A cam lever pulls a drone's folding arm shut through an M5 eye bolt. The bolt has to hang on the lever's own pivot, and this pin is that pivot.

- Lever: 50 mm wide, with a reamed 12 mm hole through two cheeks, each 5.5 mm thick, 39 mm apart. It turns 100° about the pin.
- Eye bolt: crosses the pin at its middle. Conical washers, 11 mm across, and a nut pull on the pin's far side and set the tension.
- Pull: up to 3 kN.
- Retained at both ends by 9 mm E-clips, 1.1 mm thick.
- Opened and shut daily, outdoors. The maker needs 80,000 a year.

The pin is a short beam with its load in the middle and a hole just there. From each cheek's centre the lever arm is 22.25 mm, so the moment is 1.5 kN × 22.25 mm = 33 N·m. With the 5.2 mm bolt hole and the flat for the washers, only about 56 mm³ of section remain, so the stress is near 600 MPa. Plain steel would bend. Hardened 42CrMo4 yields above 900 MPa.

The flat lies 4.5 mm from the axis and is 12.7 mm long, enough for the 11 mm washers lengthwise. Across the pin it is only 7.8 mm wide, so they overhang by 1.6 mm on each side, and the first washer must lie with its inner rim on the flat; going deeper would cost section.

The diameter is 11.94 mm, a running fit in the lever. Grooves 1.15 mm wide start 25.2 mm from the middle, giving the lever 0.2 mm of play each side. The length of 57.1 mm leaves 2.2 mm of steel outside each groove.

It is turned from bar, because grooves near both ends come easily on a lathe. Flat and hole are milled, then it is hardened and ground. Bare 42CrMo4 would rust outdoors, so it is zinc-plated last, and baked at once so that the plating doesn't leave it brittle; the 11.94 mm is measured over the zinc.

The part in CadQuery (millimetres):

```python
"""Lever pin."""

import cadquery as cq

LEVER_W = 25
LEVER_PIN_D = 12
LEVER_PIN_L = 57.1
LEVER_PIN_FLAT = 4.5
LEVER_PIN_GROOVE, LEVER_PIN_PLAY, CLIP_GROOVE = LEVER_W + 0.2, 0.06, 1.15

r = (LEVER_PIN_D - LEVER_PIN_PLAY) / 2

groove = (
    cq.Workplane("XY")
    .workplane(offset=LEVER_PIN_GROOVE)
    .circle(LEVER_PIN_D / 2 + 1)
    .circle(4.5)
    .extrude(CLIP_GROOVE)
)
flat = (
    cq.Workplane("XY")
    .box(8 - LEVER_PIN_FLAT, 14, 12.7, centered=(False, True, True))
    .translate((-8, 0, 0))
)
cross_hole = cq.Workplane("YZ").circle(5.2 / 2).extrude(LEVER_PIN_D, both=True)

result = (
    cq.Workplane("XY")
    .cylinder(LEVER_PIN_L, r)
    .cut(groove)
    .cut(groove.mirror("XY"))
    .cut(flat)
    .cut(cross_hole)
)
```
